Design the hollow shaft that drives the bending axis of a robot's wrist through its forearm. It turns at up to 5,730 rpm with 6.5 N m, 16 at the peak.

All positions are from the wrist's centre toward the elbow. On the shaft sit a bevel gear (33 to 63.5), a ball bearing (64 to 77) that needs holding toward the elbow, an oil seal (81 to 88), a steady bearing (321 to 328), a belt pulley (1,140 to 1,160) and a rear bearing (1,162 to 1,169). All have 30 mm bores; gear and pulley take 5 mm keys. A bearing inside the gear fills 33 to 44.

A 15 mm shaft runs inside at 3,830 rpm, held at 38 and 1,177. Steady it with two needle bearings, 15 × 21 × 16. 300 a year.

Torque hardly matters here: 16 N m give about 4 MPa. Straightness and the seats decide, so I start from hardened, ground shafting of 30 mm with a 20 mm bore. The oil seal can run on it as it is.

The shaft is 1,124 mm long, from 45 to 1,169. The needle bearings sit 330 mm inside each end. They divide the inner shaft into spans of about 330, 480 and 330 mm, and the longest would whirl near 7,900 rpm, twice its speed.

From each end the bore is gun-drilled to 21.5 mm, so that a bearing passes freely. An end-cutting reamer, guided in that bore, then opens the next 17 mm to a tight seat of 20.98 mm that ends at a shoulder.

A groove at 77 takes a snap ring behind the front ball bearing.

The price is thin metal under the keys. The keyseats are 3 mm deep, which leaves 1.25 mm above the drilled bore. The key's force is only about 1.1 kN at the peak.

The part in build123d (millimetres):

```python
"""Middle shaft. z runs toward the elbow, and z = 0 lies 1000 from the wrist's centre, so that the front end at 45 is z = -955."""

import math
from collections import namedtuple
from build123d import *

Bearing = namedtuple("Bearing", "name bore od width")
Clip = namedtuple("Clip", "groove width thickness rim")
FOREARM_LENGTH = 1000
SHAFT_PLUS = 0.011  # added to solid shafts only; this hollow one stays at 30
LIGHT_PRESS = 0.02
KEY_W = 5
KEY_L = 12
KEY_SUNK = 3
SNAP_RING = Clip(29, 1.6, 1.5, 33.6)  # SW 30
PULLEY_W = 20
A5_PULLEY_X = 140
MIDDLE_SHAFT = (30, 20, -955, 169)
INNER_STEADY = Bearing("HK1516", 15, 21, 16)
INNER_STEADY_DEPTH, INNER_STEADY_LEAD = 330, 0.5
LARGE_MITRE_HUB = (33, 46, 37, 63.5)
SHIM = 0.5
NECK_BEARING = Bearing("6006", 30, 55, 13)
CUT = Mode.SUBTRACT


def facing(axis, x=0, y=0, z=0):
    """The plane through a point that looks along "+X", "-Y" and so on; its x is the piece's y on the X planes, else the piece's x."""
    normal = [(1 if axis[0] == "+" else -1) * (axis[1] == name) for name in "XYZ"]
    return Plane((x, y, z), (0, 1, 0) if axis[1] == "X" else (1, 0, 0), normal)


def turned(profile, at=Plane.XY, mode=Mode.ADD, blend=0):
    """A revolve about the plane's normal through (diameter, height) corners; blend rounds all but the first two and the last two."""
    with BuildSketch(Plane(at.origin, at.x_dir, -at.y_dir)) as half:
        Polygon(*[(d / 2, z) for d, z in profile], align=None)
        if blend:
            fillet([v for v in half.vertices() if any(math.dist((v.X, v.Y), (d / 2, z)) < 0.01 for d, z in profile[2:-2])], blend)
    revolve(half.sketch, Axis(at.origin, at.z_dir), mode=mode)


def disc(d, z0, z1, at=Plane.XY, mode=Mode.ADD, bore=0, edge=0):
    """A cylinder or ring; edge chamfers its rims."""
    z0, z1 = sorted((z0, z1))
    outside = [(d - 2 * edge, z0), (d, z0 + edge), (d, z1 - edge), (d - 2 * edge, z1)] if edge else [(d, z0), (d, z1)]
    inside = [(bore + 2 * edge, z1), (bore, z1 - edge), (bore, z0 + edge), (bore + 2 * edge, z0)] if edge and bore else [(bore, z1), (bore, z0)]
    turned(outside + inside, at, mode)


def prism(outline, z0, z1, at=Plane.XY, mode=Mode.ADD, taper=0):
    extrude(at.offset(z0) * outline, abs(z1 - z0), dir=at.z_dir * math.copysign(1, z1 - z0), taper=taper, mode=mode)


def bored(profile, places, at):
    with BuildPart() as tool:
        turned(profile)
    add([at.location * Pos(u, v) * tool.part for u, v in places], mode=CUT)


def drill_point(d):
    return d / 2 / math.tan(math.radians(59))


def drilled(d, depth, places, at=Plane.XY):
    bored([(0, 0), (d, 0), (d, -depth), (0, -depth - drill_point(d))], places, at)


def sunk(d, depth, places, at=Plane.XY, above=0):
    """Flat-bottomed holes, counterbores and spot faces."""
    bored([(0, above), (d, above), (d, -depth), (0, -depth)], places, at)


def key_outline(length, width):
    with BuildSketch() as plan:
        SlotOverall(length, width, rotation=90)
    return plan.sketch


def keyseat(d, z):
    prism(key_outline(KEY_L, KEY_W), d / 2 - KEY_SUNK, d, facing("+X", z=z), CUT)


NECK_SEAT_X = LARGE_MITRE_HUB[3] + SHIM
LARGE_KEY_AT = 54
SNAP_RING_X = NECK_SEAT_X + NECK_BEARING.width - FOREARM_LENGTH
MIDDLE_KEYS = (LARGE_KEY_AT - FOREARM_LENGTH, A5_PULLEY_X + PULLEY_W / 2)


def keyed_shaft(sizes, keys):
    d, bore, z0, z1 = sizes
    with BuildPart() as shaft:
        disc(d if bore else d + SHAFT_PLUS, z0, z1, bore=bore)
        chamfer([e for e in shaft.edges().filter_by(GeomType.CIRCLE) if e.radius > d / 2 - 0.1], 0.4)
        for z in keys:
            keyseat(d, z)
    return shaft.part


MIDDLE_LEAD, MIDDLE_SEAT = (INNER_STEADY.od + INNER_STEADY_LEAD, INNER_STEADY_DEPTH - INNER_STEADY.width - 1), (INNER_STEADY.od - LIGHT_PRESS, INNER_STEADY_DEPTH)
MIDDLE_ENDS = [facing("-Z", z=MIDDLE_SHAFT[2]), facing("+Z", z=MIDDLE_SHAFT[3])]

with BuildPart() as shaft:
    add(keyed_shaft(MIDDLE_SHAFT, MIDDLE_KEYS))
    for end in MIDDLE_ENDS:
        drilled(*MIDDLE_LEAD, [(0, 0)], end)
        sunk(*MIDDLE_SEAT, [(0, 0)], end)
    disc(SNAP_RING.rim, SNAP_RING_X, SNAP_RING_X + SNAP_RING.width, mode=CUT, bore=SNAP_RING.groove)

result = shaft.part
```
